Keep a battery from jumping out of its tray when a rental machine is thrown about in a van.

Datum: lower edge of the pack's front face, at its middle. The pack is 148 mm wide, 74 mm deep, 140 mm high and weighs 2.4 kg. The tray supports its sides and back up to 82 mm, and a lip holds the foot of its front up to 10 mm. Steel posts with flat fronts stand 85 mm behind the datum, from 66 to 106 mm either side of the middle. The pack's plug sits in its front face at the middle, 107 to 117 mm up, and must stay free. The controller's carrier begins 156 mm up.

Foam strips, 100 × 12 mm and 6 mm thick, go between this part and the pack, in front and on top, squeezed to 4 mm. Assume a 5 g knock, or 118 N forward. A technician removes the part from the front with one hand tool. 600 a year.

I bend a hoop round the front of the pack from 2 mm DC01 sheet, laser cut and zinc plated. Its ends turn out flat onto the posts and take one M4 screw each, 90 mm from the middle, where a driver reaches them from the front.

The hoop starts 124 mm up, which leaves 7 mm above the plug. Its front stands 4 mm off the pack, the squeezed thickness of the foam. The top edge folds back 28 mm, 22 of them over the pack and also 4 mm clear, and ends at 146 mm, 10 mm under the controller's carrier.

That fold holds the pack down and stiffens the front. The knock acts at the pack's middle, 70 mm up; the tray's lip holds at 10 mm and the foam at 131 mm, so the front takes 118 × 60 / 121, or about 59 N. Without the fold it would be a flat strip of 22 × 2 mm, and 59 N over the foam's length would bend it to about 100 MPa, half the yield of this soft steel, and by about 1 mm.

The sides clear the pack by 0.5 mm. The screw holes are 5.5 mm, so the clamp can shift to suit the scatter of its bends.

CAD program (FreeCAD, mm):

```python
"""Battery clamp. A hoop round the battery's front with a lip over its top; both bear on it through foam.

The brief's datum lies at (0, 2, 228) here; y points rearward and z up.
"""

import math
import FreeCAD as App
import Part
from FreeCAD import Vector

SIDES = (1, -1)  # left, right
Y = Vector(0, 1, 0)
POST = 40
POST_Y = 107
POST_FRONT = POST_Y - POST / 2
BATTERY, TRAY_Z, TRAY_T, TRAY_FRONT = (148, 74, 140), 228, 2, 2
FOOT_SCREW_X = 90
CLAMP_Z = 360
PAD_ROOM = 4


def rounded(corners):
    """A face through corners (u, v, radius)."""
    points = [Vector(u, v, 0) for u, v, radius in corners]
    ends, edges = [], []
    for k, (u, v, radius) in enumerate(corners):
        a = (points[k - 1] - points[k]).normalize()
        b = (points[(k + 1) % len(points)] - points[k]).normalize()
        half = a.getAngle(b) / 2
        reach = radius / math.tan(half)
        ends.append((points[k] + a * reach, points[k] + b * reach))
        if k:
            edges.append(Part.LineSegment(ends[k - 1][1], ends[k][0]).toShape())
        if radius:
            middle = points[k] + (a + b).normalize() * (radius * (1 / math.sin(half) - 1))
            edges.append(Part.Arc(ends[k][0], middle, ends[k][1]).toShape())
    edges.append(Part.LineSegment(ends[-1][1], ends[0][0]).toShape())
    return Part.Face(Part.Wire(edges))


def mirrored(corners):
    return corners + [(-u, v, radius) for u, v, radius in corners[::-1]]


TRAY_HALF = BATTERY[0] / 2 + 0.5 + TRAY_T

front, top, bend = TRAY_FRONT - PAD_ROOM - TRAY_T, TRAY_Z + BATTERY[2] + PAD_ROOM + TRAY_T, 2 * TRAY_T

outer = mirrored([
    (-100, POST_FRONT - TRAY_T, 0),
    (-TRAY_HALF, POST_FRONT - TRAY_T, bend - TRAY_T),
    (-TRAY_HALF, front, 2 * TRAY_T),
])
inner = mirrored([
    (-100, POST_FRONT, 0),
    (TRAY_T - TRAY_HALF, POST_FRONT, bend),
    (TRAY_T - TRAY_HALF, front + TRAY_T, TRAY_T),
])
hoop = rounded(outer + inner[::-1]).extrude(Vector(0, 0, 14))
hoop.translate(Vector(0, 0, CLAMP_Z - 8))

# The lip's profile is drawn as (y, z) and turned upright, so that it runs along x
lip_width = 2 * TRAY_HALF - 30
lip = rounded([
    (front + 28, top, 0),
    (front, top, bend),
    (front, CLAMP_Z - 8, 0),
    (front + TRAY_T, CLAMP_Z - 8, 0),
    (front + TRAY_T, top - TRAY_T, bend - TRAY_T),
    (front + 28, top - TRAY_T, 0),
]).extrude(Vector(0, 0, lip_width))
upright = App.Placement(Vector(-lip_width / 2, 0, 0), App.Rotation(Vector(1, 1, 1), 120))
lip = lip.transformed(upright.toMatrix())

clamp = hoop.fuse(lip).removeSplitter()

holes = [Part.makeCylinder(5.5 / 2, TRAY_T, Vector(s * FOOT_SCREW_X, POST_FRONT, CLAMP_Z), -Y) for s in SIDES]
result = clamp.cut(holes)
Part.show(result)
```
